A balance checks itself with a 100 g ring, which this part carries when parked and sets down on a stem when a cam turns. Measured from its 3 mm pivot pin, which spans two walls 36 mm apart, the cam runs 19 mm behind, 11 to 16 mm right of centre; its top is 7.7 mm below the pin when raised and 1.6 mm lower after half a turn. The ring's axis is 58 mm behind and its parked underside 4 mm above the pin, with two 60 degree notches, 6 mm deep, centred 17 mm to either side; a spring presses on it, so the tips bear 3.3 N together. The 9 mm stem hangs down along the ring's axis to well below the pin, a fixed cover begins 64 mm behind the pin, and production is 2,500 a year.

The ring has to be lifted evenly on both sides of a stem, by a cam that pushes on one side only. So I fold a channel from 1.21 mm stainless sheet: its web is the track for the cam and ties both cheeks together. Laser and press brake suit the number, and bare stainless can't shed paint or rust into the mechanism.

The web ends 31 mm before the ring's axis, short of the stem. From there only the cheeks go on, one on each side, 5 mm high. Each carries 1.65 N at 31 mm, or 51 / 5 = 10 MPa.

The cheeks end in upright 60 degree tips that match the ring's notches and centre it fore and aft. Rounded at 1 mm, they stop short of the notch's apex and bear on its flanks.

Outside, the arm is 35.2 mm wide, 0.4 mm clear of each wall. Its 3.03 mm holes turn on the pin.

CAD program (CadQuery, mm):

```python
"""Lifting arm, in the balance's coordinates: y runs to the rear, z up, and the pivot pin lies at y = -65, z = 73.5."""

from math import radians, tan
import cadquery as cq

PAN_Y = -7
WEIGHT_H = 8.5
WEIGHT_Z = 77.5
VEE_DEPTH, VEE_ANGLE = 6, 60  # two notches under the weight, and the arm's tips in them
BRACKET_TOP = WEIGHT_Z + WEIGHT_H + 2
CAM_Z = 60
CAM_D = 10
CAM_THROW = 0.8
ARM_T, ARM_HALF, ARM_Y, ARM_PIVOT = 1.21, 17.6, (-71, -38), (-65, 73.5)
ARM_Z = CAM_Z + CAM_THROW + CAM_D / 2


def rounded(points):
    """A face from corners (x, y) or (x, y, radius)."""
    corners = [p[:2] for p in points]
    sketch = cq.Sketch().polygon(corners + corners[:1])
    for x, y, radius in (p for p in points if len(p) > 2):
        sketch.reset().vertices(cq.selectors.NearestToPointSelector((x, y, 0))).fillet(radius)
    return sketch.reset()


def channel(half, low, high, t, up=False):
    """Corners of a U of outside half width half, open downward or upward, with inside radius t."""
    web, rim, step = (low, high, t) if up else (high, low, -t)
    return [(half, rim), (half, web, 2 * t), (-half, web, 2 * t), (-half, rim), (t - half, rim), (t - half, web + step, t), (half - t, web + step, t), (half - t, rim)]


VEE_SLOPE = tan(radians(VEE_ANGLE / 2))


def arm_side():
    """One cheek of the lifting arm in (y, z); its tip fills a notch of the weight."""
    low, top, tip, flank = ARM_Z + 3.5, ARM_Z + 8.5, WEIGHT_Z + VEE_DEPTH, VEE_DEPTH + 1.5
    half = flank * VEE_SLOPE
    return [
        (ARM_Y[1], low, 0.6), (PAN_Y + half, low, 2), (PAN_Y + half, tip - flank, 1), (PAN_Y, tip, 1),
        (PAN_Y - half, tip - flank, 1), (PAN_Y - half, top, 1),
        (ARM_Y[1], top, 5), (ARM_PIVOT[0] + 5, top + 4, 5), (ARM_Y[0], top + 4, 3),
    ]


side = (
    cq.Workplane("YZ")
    .placeSketch(rounded([(ARM_Y[1], ARM_Z - 1), *arm_side(), (ARM_Y[0], ARM_Z - 1)]))
    .extrude(ARM_HALF + 1, both=True)
)
pivot = cq.Workplane("YZ").moveTo(*ARM_PIVOT).circle(3.03 / 2).extrude(ARM_HALF + 1, both=True)

arm = (
    cq.Workplane("XZ", origin=(0, ARM_Y[0], 0))
    .placeSketch(rounded(channel(ARM_HALF, ARM_Z, BRACKET_TOP, ARM_T, up=True)))
    .extrude(-(PAN_Y + 10 - ARM_Y[0]))
    .intersect(side)
    .cut(pivot)
)

result = arm
```
